Two propellers on the port side drive an underwater vehicle at up to 6 knots. 24 are needed a year.

Datum: the aft face of the metal hub's 66 mm flange; distances run aft.

- Hub sleeve: 38 mm in diameter. A 50 mm washer closes it at 40 mm.
- Four 5 mm pins on a 49 mm circle stand 32 mm out of the flange.
- Guard ring: 290 mm bore, from -23 to 37 mm. The aft edges of its struts run from -30 mm at radius 38 to 1 mm at the ring.
- 12 N m at 1,400 rpm, 24 N m peak; up to 740 N of thrust when held still, and twice that at peak torque.
- Turns clockwise, seen from astern, to drive ahead, and must also work well astern.
- Sea water.

Twisted blades, two dozen a year: sintering PA12 powder makes blades and boss in one piece without a mould, and nylon does not corrode.

Four blades reach 280 mm across, 5 mm inside the ring. A pitch of 190 mm moves 0.19 × 1,400 / 60 = 4.4 m/s, against 3.1 m/s at 6 knots. The sections are plain ellipses, alike at both edges, so they work in reverse too.

Blades are about 14 mm thick at the boss and 4 mm at the tip. A quarter of the thrust, 185 N about 65 mm out from the boss, bends the root with 12 N m, or about 14 MPa; peak torque doubles that.

The 40 mm boss fills the space from flange to washer. Its bore leaves 0.15 mm all round for epoxy. Four 5.3 mm holes take the pins, which carry 24 / (4 × 0.0245) = 245 N each at peak torque even if the bond fails.

The part in CadQuery (millimetres):

```python
"""Port propeller. x runs aft from 8 mm forward of the datum, so the boss starts at x = 8; the finished part is then turned 45 degrees about z."""

import math
import cadquery as cq

HUB_L = 48
BLADES, BLADE_PITCH, BLADE_X = 4, 190, 27
HUB_R = (33, 30)
HUB_FLANGE = 8
HUB_SLEEVE_R = 19
HUB_GLUE = 0.15
DRIVE_PIN_R = 24.5
BLADE_SECTIONS = [(20, 40, 16, 0), (45, 46, 13, 0), (75, 54, 10, 2), (105, 62, 7, 7), (124, 64, 5.5, 11), (135, 50, 4, 13)]  # radius, chord, thickness, skew

BLADE_ANGLES = [45 + k * 360 / BLADES for k in range(BLADES)]
NESTING_ANGLE = 45  # a propeller is drawn as it is sintered: on edge, along the diagonal of the powder bed

bore = HUB_SLEEVE_R + HUB_GLUE

sections = [
    cq.Wire.makeEllipse(
        chord / 2,
        thickness / 2,
        cq.Vector(BLADE_X, -skew, r),
        cq.Vector(0, 0, 1),
        cq.Vector(1, 0, 0),
        rotation_angle=math.degrees(math.atan(BLADE_PITCH / (2 * math.pi * max(r, 35)))) - 90,
    )
    for r, chord, thickness, skew in BLADE_SECTIONS
]
blade = cq.Workplane(obj=cq.Solid.makeLoft(sections))

wheel = (
    cq.Workplane("XY")
    .polyline([(HUB_FLANGE, bore), (HUB_L, bore), (HUB_L, HUB_R[1]), (HUB_FLANGE, HUB_R[0])])
    .close()
    .revolve(360, (0, 0, 0), (1, 0, 0))
    .faces("<X")
    .edges(cq.selectors.RadiusNthSelector(0))
    .chamfer(0.8)
    .faces(">X")
    .edges(cq.selectors.RadiusNthSelector(-1))
    .fillet(2)
)
for a in BLADE_ANGLES:
    wheel = wheel.union(blade.rotate((0, 0, 0), (1, 0, 0), a))

drive_pins = (
    cq.Workplane("YZ")
    .polarArray(DRIVE_PIN_R, 0, 360, BLADES)
    .circle(5 / 2 + HUB_GLUE)
    .extrude(HUB_L + 1)
)
wheel = wheel.cut(drive_pins)

result = wheel.rotate((0, 0, 0), (0, 0, 1), NESTING_ANGLE)
```
